Our green has to show all round the foot of a white robot arm, and this ring does that. It carries no load beyond a knock from a hand or a bin.

Heights are from the arm's mounting face. The foot is a cone that ends at a ledge, z = 29, where it is 122 mm across. Above the ledge a plain cylinder of 113.7 mm rises to z = 39.4; the ring goes over it from above. The arm's turning shoulder, 120 mm across, starts at z = 40 and mustn't rub. The cylinder is painted metal, and we don't want holes in it. Indoors, 0 to 50 °C, wiped with mild cleaner. One per arm, 100 arms a year.

Since the ring is there for its colour, I make it of ABS that is green right through: a scratch stays green, and nobody masks a painted edge. At 100 a year it is turned from tube, with no mould.

The bore is 114 mm, 0.15 mm clear of the cylinder on each side, so paint thickness doesn't stop it. The outside is 122 mm, flush with the cone at the ledge. It is 10.4 mm high and ends level with the cylinder at z = 39.4, which leaves 0.6 mm below the turning shoulder. The top edge has a 0.8 mm chamfer.

The seat may not be drilled, so four M3 set screws at z = 34 press on it from the ring. The 4 mm wall gives each of them eight turns of thread.

CAD program (FreeCAD, mm):

```python
"""Base band."""

import math
import FreeCAD as App
import Part
from FreeCAD import Vector

BASE_HEIGHT = 40
SEAM_GAP = 0.6
BREAK = 0.4
BAND_R = 61
BAND_SEAT_R = 57
BAND_Z = 29
BAND_SCREW_Z = 34
BAND_SCREWS = (45, 135, 225, 315)


def polar(r, angle, z=0.0):
    return Vector(r * math.cos(math.radians(angle)), r * math.sin(math.radians(angle)), z)


def base_band():
    top = BASE_HEIGHT - SEAM_GAP
    profile = [
        (BAND_SEAT_R, BAND_Z + BREAK),
        (BAND_SEAT_R + BREAK, BAND_Z),
        (BAND_R, BAND_Z),
        (BAND_R, top - 0.8),
        (BAND_R - 0.8, top),
        (BAND_SEAT_R, top),
    ]
    points = [Vector(r, 0, z) for r, z in profile]
    face = Part.Face(Part.makePolygon(points + points[:1]))
    ring = face.revolve(Vector(0, 0, 0), Vector(0, 0, 1), 360)

    depth = BAND_R - BAND_SEAT_R + 0.1
    holes = [Part.makeCylinder(3 / 2, depth, polar(BAND_R, a, BAND_SCREW_Z), polar(-1, a)) for a in BAND_SCREWS]
    return ring.cut(holes)


result = base_band()
Part.show(result)
```
